Design the pin on which the two halves of a small pipe crawler pitch 10 degrees each way, 10 a year. Measured from the middle of the joint, a nylon tongue 3 mm wide with a 2.9 mm eye sits between two nylon cheeks with 3 mm eyes, whose inner faces are 1.7 mm and outer faces 3.7 mm out. An M1.6 bolt with 4 mm washers holds the joint together, but mustn't clamp the cheeks; the worst load across the pin is 160 N, and the joint runs dry.

The pin has to be fast in the tongue and free in the cheeks. An outside diameter of 2.96 mm does both: 0.06 mm of press in the 2.9 mm eye and 0.04 mm of play in the 3 mm ones.

It is a sleeve, so that the bolt can pass through its 1.7 mm bore. At 7.6 mm long it stands 0.1 mm out of each cheek, and the washers clamp the sleeve's ends while the cheeks stay free to turn.

Brass runs dry against nylon and turns easily from bar. Under 160 N the two shear planes of 4.6 mm² see 17 MPa, and bending between tongue and cheeks gives about 70 MPa, which the brass bears. The outer edges have 0.2 mm chamfers, so the sleeve enters the tongue without shaving the nylon.

CAD program (FreeCAD, mm):

```python
"""Pivot sleeve. The hinge's pin. It is longer than the fork is wide, so bolt and washers clamp it and leave the cheeks free. One end is at z = 0, and the middle of the joint at z = 3.8"""

import FreeCAD as App
import Part
from FreeCAD import Vector

AXLE_CHAMFER = 0.2
FORK_W = 7.4
SLEEVE_D = 2.96
SLEEVE_BORE = 1.7
SLEEVE_L = FORK_W + 0.2

d = SLEEVE_D
hole = SLEEVE_BORE
length = SLEEVE_L
edge = AXLE_CHAMFER

bush = Part.makeCylinder(d / 2, length)
bush = bush.makeChamfer(edge, [e for e in bush.Edges if isinstance(e.Curve, Part.Circle)])
bush = bush.cut(Part.makeCylinder(hole / 2, length, Vector(0, 0, 0)))

result = bush
Part.show(result)
```
